- Keeps a truck's fork from being slid off the end of its lower bar. One on each side, 400 a year.
- Widths from the centreline. The lower bar ends at 320 mm; a fork is 100 mm wide and must stay wholly on it.
- The outermost working position puts the fork's centre at 250 mm. The stop must not be in the way there.
- It sits on the front face of the upper bar, which has two M12 threads at 325 mm, one 36 mm above the other, and is 16 mm thick.
- Load: 39 kN sideways, if the side shift drives a fork against a rack and its lock isn't seated.
- Fitted after the forks are hung, and removed to change them.

The two positions leave a narrow band. At its outermost setting the fork's edge is at 300 mm, and it may go no further than 320. A plate 40 mm wide, centred on the threads at 325, puts its inner edge at 305: 5 mm clear of the working fork, and 15 mm of lower bar still to spare when the fork meets it.

Against 39 kN I use 12 mm S235. The two M12 screws share the load at 19.5 kN each, which is 19,500 / (12 × 12) = 135 MPa of bearing pressure on the plate. A 25 mm screw then has 13 mm in the bar.

The plate is 70 mm high, so that 17 mm of steel remain beyond each hole's centre. It is laser-cut complete with its 13.5 mm holes and 4 mm corners. Being symmetrical, it fits either side and either way up.

The model, in OpenSCAD:

```openscad
// Fork stop. Screwed to the upper bar once the forks hang, it keeps them from sliding off the lower bar (ISO 3691-1).

$fn = 96;

eps = 0.01;

clear_m12 = 13.5;
fork_stop = [40, 70, 12];
fork_stop_corner = 4;
fork_stop_screws = [[0, -18], [0, 18]];


module holes(places, d, h) {
    for (p = places)
        translate([p[0], p[1], -eps])
            cylinder(d = d, h = h + 2 * eps);
}


difference() {
    linear_extrude(fork_stop[2])
        offset(r = fork_stop_corner)
            square([fork_stop[0] - 2 * fork_stop_corner, fork_stop[1] - 2 * fork_stop_corner], center = true);
    holes(fork_stop_screws, clear_m12, fork_stop[2]);
}
```
